On a harvesting robot a box-tube mast carries the cut bunch in front of the body. This part ties the mast's lower end to a sheet bridge. Heights z and depths y share one origin; y is negative toward the front.

- The bridge is of stainless steel 304. Its plate is 2 mm thick and 74 mm wide, with its rear face at y = −48 and its top edge at z = 99. It has 4.1 mm rivet holes at x = 0 and ±28, z = 91, and at x = ±28, z = 62.
- A cover behind it begins at y = −42; rivet heads need 2.4 mm.
- The mast is 35 × 15 × 1.5 mm, begins at z = 148 and is centred on y = −84.5. An M4 screw enters its front wall at z = 156.
- A stay higher up steadies the mast.
- Load: 150 N downward. Rain.
- 1,500 a year.

The room behind the bridge is 6 mm, and the rivets' heads take 2.4 mm of it, so the sheet can be 3.6 mm thick at most. I take 3 mm aluminium 5052, which folds without cracking and doesn't rust. Bare, though, it would corrode where rain creeps between it and the stainless bridge, so the tab's front face gets a thin coat of polyurethane sealant and is riveted on while that is wet. What the rivets squeeze out stays as a bead along the tab's edges. The coat takes little of the 0.6 mm that sheet and rivet heads leave free in front of the cover.

The lower tab is 74 mm wide, like the bridge, and takes the five rivets. Above the bridge's top edge the sheet folds forward by 45°, rises 42.5 mm and folds upright again into a tongue. That is 31 mm wide, fits the tube's 32 mm inside and lies against its front wall. It reaches 37 mm up, so the mast can't rock on its one screw. A 5.4 mm hole takes a clinched M4 nut, as nobody could hold a nut inside the tube.

The bunch pulls 38 mm in front of the tab: 150 N × 38 mm = 5.7 N m. Even if the narrow neck took it all, it would see 123 MPa, below the sheet's yield of about 195 MPa.

The part in build123d (millimetres):

```python
"""Mast foot."""

import math
from build123d import *

DRAFT = 1
PIN_DRAFT = 0.6
RIVET_HOLE = 4.1
SHEET = 2
FOOT_T = 3
FOOT_BEND_R = 4
BRIDGE_Y = -49
BRIDGE_PLATE = (74, 99)
RIVETS = [(-28, 91), (0, 91), (28, 91), (-28, 62), (28, 62)]
FOOT_Z, FOOT_TONGUE, FOOT_STRAIGHT = (55, 103, 185), 31, 3
MAST = (35, 15, 1.5)
MAST_Y = -84.5
MAST_SCREW_Z = 156
CLINCH_HOLE = 5.4


def front(y):
    return Plane.XZ.offset(-y)


def side(x):
    return Plane.YZ.offset(x)


def cos(degrees):
    return math.cos(math.radians(degrees))


def tan(degrees):
    return math.tan(math.radians(degrees))


def flipped(corners):
    return [(-c[0], *c[1:]) for c in reversed(corners)]


def both_sides(half):
    return [*half, *flipped(half)]


def legs(corners):
    """Each corner's point and radius, and the directions in which the outline arrives and leaves."""
    points = [Vector(c[0], c[1]) for c in corners]
    for k, (point, corner) in enumerate(zip(points, corners)):
        yield point, corner[2] if len(corner) > 2 else 0, (point - points[k - 1]).normalized(), (points[(k + 1) % len(points)] - point).normalized()


def inset(corners, by):
    """The anticlockwise outline moved inward."""
    moved = []
    for point, radius, come, go in legs(corners):
        point += Vector(-come.Y - go.Y, come.X + go.X) * (by / (1 + come.dot(go)))
        moved.append((point.X, point.Y, radius and max(radius - math.copysign(1, come.cross(go).Z) * by, 0.4)))
    return moved


def outline(corners, closed=True):
    """A wire through the corners, each rounded to its radius."""
    runs = []
    for point, radius, come, go in legs(corners):
        turn = come.get_angle(go)
        reach = radius * tan(turn / 2)
        crest = point + (go - come).normalized() * radius * (1 / cos(turn / 2) - 1) if radius else None
        runs.append((point - come * reach, crest, point + go * reach))
    edges = []
    for k, (start, crest, end) in enumerate(runs):
        if crest is not None:
            edges.append(Edge.make_three_point_arc(start, crest, end))
        if closed or k + 1 < len(runs):
            edges.append(Edge.make_line(end, runs[(k + 1) % len(runs)][0]))
    return Wire(edges)


def ruled(plane, *sections):
    """A solid through outlines, each given as (place, corners)."""
    return Solid.make_loft([plane(at) * outline(corners) for at, corners in sections], ruled=True)


def drafted(corners, plane, start, end, draft=DRAFT):
    """The outline at start, drawn out to end; a positive draft narrows it."""
    return ruled(plane, (start, corners), (end, inset(corners, abs(end - start) * tan(draft))))


def peg(at, d, plane, start, end, draft=PIN_DRAFT):
    """A boss or a core pin that is d across at its end and widens toward its start."""
    root, tip = (plane(h).from_local_coords(at) for h in (start, end))
    length, base = abs(end - start), Plane(root, z_dir=tip - root)
    return Solid.make_cone(d / 2 + length * tan(draft), d / 2, length, base) if draft else Solid.make_cylinder(d / 2, length, base)


def slab(corners, plane, start, end):
    return drafted(corners, plane, start, end, 0)


X = Vector(1, 0, 0)


def strip(path, thick):
    """The section of a bent sheet, from the corners of its middle line."""
    points = [Vector(*c[:2]) for c in path]
    ways = [(b - a).normalized() for a, b in zip(points, points[1:])]
    sides = []
    for by in (-thick / 2, thick / 2):
        moved = [p + Vector(-come.Y - go.Y, come.X + go.X) * (by / (1 + come.dot(go))) for p, come, go in zip(points, ways[:1] + ways, ways + ways[-1:])]
        radii = [0, *[c[2] - math.copysign(1, come.cross(go).Z) * by for c, come, go in zip(path[1:], ways, ways[1:])], 0]
        sides.append([(p.X, p.Y, r) for p, r in zip(moved, radii)])
    return sides[0] + sides[1][::-1]


def foot_path():
    r, tab, tongue = FOOT_BEND_R + FOOT_T / 2, BRIDGE_Y + (SHEET + FOOT_T) / 2, MAST_Y - MAST[1] / 2 + MAST[2] + FOOT_T / 2
    return [(tab, FOOT_Z[0]), (tab, FOOT_Z[1], r), (tongue, FOOT_Z[1] + tab - tongue, r), (tongue, FOOT_Z[2])]


path, wide, narrow = foot_path(), BRIDGE_PLATE[0] / 2, FOOT_TONGUE / 2
knee, neck = (Vector(0, *corner[:2]) for corner in path[1:3])
long = (neck - knee).length
taper = both_sides([(wide, -100), (wide, FOOT_STRAIGHT), (narrow, long - FOOT_STRAIGHT), (narrow, long + 100)])
with BuildPart() as foot:
    add(slab(strip(path, FOOT_T), side, -50, 50))
    add(slab(both_sides([(wide, FOOT_Z[0], 2), (wide, MAST_SCREW_Z), (narrow, MAST_SCREW_Z), (narrow, FOOT_Z[2], 4)]), front, -100, -40), mode=Mode.INTERSECT)
    add(slab(taper, Plane(knee, X, X.cross(neck - knee)).offset, -60, 60), mode=Mode.INTERSECT)
    add([peg(at, d, front, -100, -40, 0) for places, d in (([(0, MAST_SCREW_Z)], CLINCH_HOLE), (RIVETS, RIVET_HOLE)) for at in places], mode=Mode.SUBTRACT)

# The tab's front face is coated with sealant and riveted to the bridge while wet
result = foot.part
```
